- Closes the round service opening in the shoulder of a robot's link arm. Fitters go in there for the reducer's screws and the hose clamps.
- Seat: a machined iron face, 14 mm thick around the opening, with a recess 260 mm across and 4 mm deep. The opening inside it is 256 mm.
- A pivot pin 64 mm across stands on the same face, 175 mm from the opening's centre and 95° round from the direction of the elbow. An eye 110 mm across sits on that pin, starting 40 mm above the face. Both stay in place while the cover is off.
- No working load, only knocks. It moves with the arm.
- Splashing water; the space behind it is not sealed.
- Yearly need: 300.

The pin's near side is 143 mm from the centre, so the cover can't exceed 286 mm across. I make it 284, which leaves 1 mm. A 3 mm deep spigot of 259.8 mm centres it in the recess and keeps that gap.

It is turned from a sawn 6061 disc, which needs no tooling at 300 a year. The rim is 4 mm thick, and the middle rises to 7 through a short cone, so it resists knocks while the screw heads sit on a flat. Six M6 screws on a 270 mm circle fall between the recess and the edge, with 3.7 mm of metal outside each hole.

One of them lies under the eye. There is about 30 mm above its head, but only 20 once its 10 mm of thread is out. It takes a 5 mm angled key with its short leg cut to 18 mm; the usual leg of about 30 mm is too long. The cover needs no gasket, and it is painted.

The model, in FreeCAD:

```python
"""Shoulder cover. It lies on its seat at z = 0; X points along the arm to the elbow, and the pivot pin stands at -95 degrees."""

import math
import FreeCAD as App
import Part
from FreeCAD import Vector

CLEARANCE = {3: 3.4, 4: 4.5, 5: 5.5, 6: 6.6, 8: 9, 10: 11, 12: 13.5, 16: 17.5, 24: 26}
STOCK = 3
LEAD_IN = 0.8  # chamfer of the spigot's end


def polar(radius, angle):
    return radius * math.cos(math.radians(angle)), radius * math.sin(math.radians(angle))


def circle(count, diameter):
    """Evenly spaced points that straddle the X axis."""
    return [polar(diameter / 2, (k + 0.5) * 360 / count) for k in range(count)]


SHOULDER_OPENING = 256
COVER_D, COVER_THICK = 284, 7
# Screws of one joint: the points lie on the tapped face, and the heads bear one grip above it.
COVER_SCREWS = {"size": 6, "grip": 4, "points": circle(6, 270)}


def turned(profile):
    """Revolves a profile of (radius, height) about Z."""
    points = [Vector(r, 0, z) for r, z in profile]
    face = Part.Face(Part.makePolygon(points + points[:1]))
    return face.revolve(Vector(0, 0, 0), Vector(0, 0, 1), 360)


def cleared(piece, screws):
    """Clearance holes in the piece that lies on a tapped face."""
    radius = CLEARANCE[screws["size"]] / 2
    holes = [Part.makeCylinder(radius, screws["grip"] + 2, Vector(x, y, -1)) for x, y in screws["points"]]
    return piece.cut(holes)


COVER_PILOT = SHOULDER_OPENING + 2 * STOCK - 2
SPIGOT_R = COVER_PILOT / 2 - 0.1
GRIP = COVER_SCREWS["grip"]
SHOULDER_COVER = [
    (0, -3),
    (SPIGOT_R - LEAD_IN, -3),
    (SPIGOT_R, -3 + LEAD_IN),
    (SPIGOT_R, 0),
    (COVER_D / 2, 0),
    (COVER_D / 2, GRIP - 1),
    (COVER_D / 2 - 1, GRIP),
    (125, GRIP),
    (115, COVER_THICK),
    (0, COVER_THICK),
]

cover = cleared(turned(SHOULDER_COVER), COVER_SCREWS)

result = cover
Part.show(result)
```
